A robot's wrist swings between the two cheeks of a fork. A reducer holds it on one side. This part is its journal on the other, and can only be fitted from outside, once the wrist hangs in the fork.

From the wrist's end face, outward along the axis:
- Wrist: 60 mm H7 bore, end face 86 mm across, aluminium.
- Cheek: opening of 94 mm, starting at 8 mm.
- Ball bearing 80 × 100 × 10 mm at 12 to 22 mm; its outer ring floats in the cheek, so this part must locate the inner one.
- Room: up to 40 mm.
- Radial load up to 600 N with starts and stops; ±115° at 225°/s.
- The wrist's grease is filled along this axis through an M10 × 1 plug, 8 mm long.
- Wanted: 300 a year.

Since it enters through the cheek, whatever lies between bearing and wrist must pass a 94 mm opening; the 80 mm journal does. An 85 mm lip at the outer end stops the bearing's inner ring from moving outward. The bearing is pushed on from the wrist's end, up to that lip, and goes in together with the trunnion.

The load is small for an 80 mm journal, so 6061 will do; it is turned from a sawn billet. A 60 mm spigot, 3 mm long, centres it in the wrist. The bearing seat is 0.02 mm over size, for a tight inner ring.

Six M4 screws on a 69 mm circle run the whole length, between the spigot and the bearing seat. A 50 mm hollow from the wrist's side saves weight. It leaves a 12 mm end wall, enough for the grease plug's thread.

CAD program (CadQuery, mm):

```python
"""Trunnion."""

import cadquery as cq

LEAD_IN = 0.5
FIT = 0.04  # play drawn between spigot and seat, a little over the 0.03 mean of h7 in H7 at 60 mm; it comes off the spigot
PRESS = 0.02
CLEARANCE = {3: 3.4, 4: 4.5, 5: 5.5, 6: 6.6, 8: 9, 10: 11, 12: 13.5, 16: 18}
PLUG_D = 10
WRIST_X = (-47, 42)
WRIST_BORE = 60
CHEEK_BEARING = (80, 100, 10)
CHEEK_BEARING_X = 54
TRUNNION_L, TRUNNION_LIP, TRUNNION_WELL = 26, 85, (50, 14)
TRUNNION_SPIGOT = 3
TRUNNION_SCREW_PCD, TRUNNION_SCREW_COUNT, TRUNNION_SCREW_D = 69, 6, 4
TRUNNION_SEAT = CHEEK_BEARING_X + CHEEK_BEARING[2] - WRIST_X[1]

spigot = (
    cq.Workplane("XY", origin=(0, 0, -TRUNNION_SPIGOT))
    .circle((WRIST_BORE - FIT) / 2)
    .extrude(TRUNNION_SPIGOT)
    .edges("<Z")
    .chamfer(LEAD_IN)
)
journal = (
    cq.Workplane("XY")
    .circle((CHEEK_BEARING[0] + PRESS) / 2)
    .extrude(TRUNNION_SEAT)
    .edges("<Z")
    .chamfer(LEAD_IN)
)
lip = (
    cq.Workplane("XY", origin=(0, 0, TRUNNION_SEAT))
    .circle(TRUNNION_LIP / 2)
    .extrude(TRUNNION_L - TRUNNION_SEAT)
    .edges(">Z")
    .chamfer(LEAD_IN)
)
well = (
    cq.Workplane("XY", origin=(0, 0, -TRUNNION_SPIGOT))
    .circle(TRUNNION_WELL[0] / 2)
    .extrude(TRUNNION_SPIGOT + TRUNNION_WELL[1])
)

trunnion = journal.union(spigot).union(lip).cut(well)

# clearance holes for the screws, and the plug's hole into the well
trunnion = (
    trunnion.copyWorkplane(cq.Workplane("XY", origin=(0, 0, TRUNNION_L)))
    .polarArray(TRUNNION_SCREW_PCD / 2, 0, 360, TRUNNION_SCREW_COUNT)
    .hole(CLEARANCE[TRUNNION_SCREW_D])
    .copyWorkplane(cq.Workplane("XY", origin=(0, 0, TRUNNION_L)))
    .pushPoints([(0, 0)])
    .hole(PLUG_D)
)

result = trunnion
```
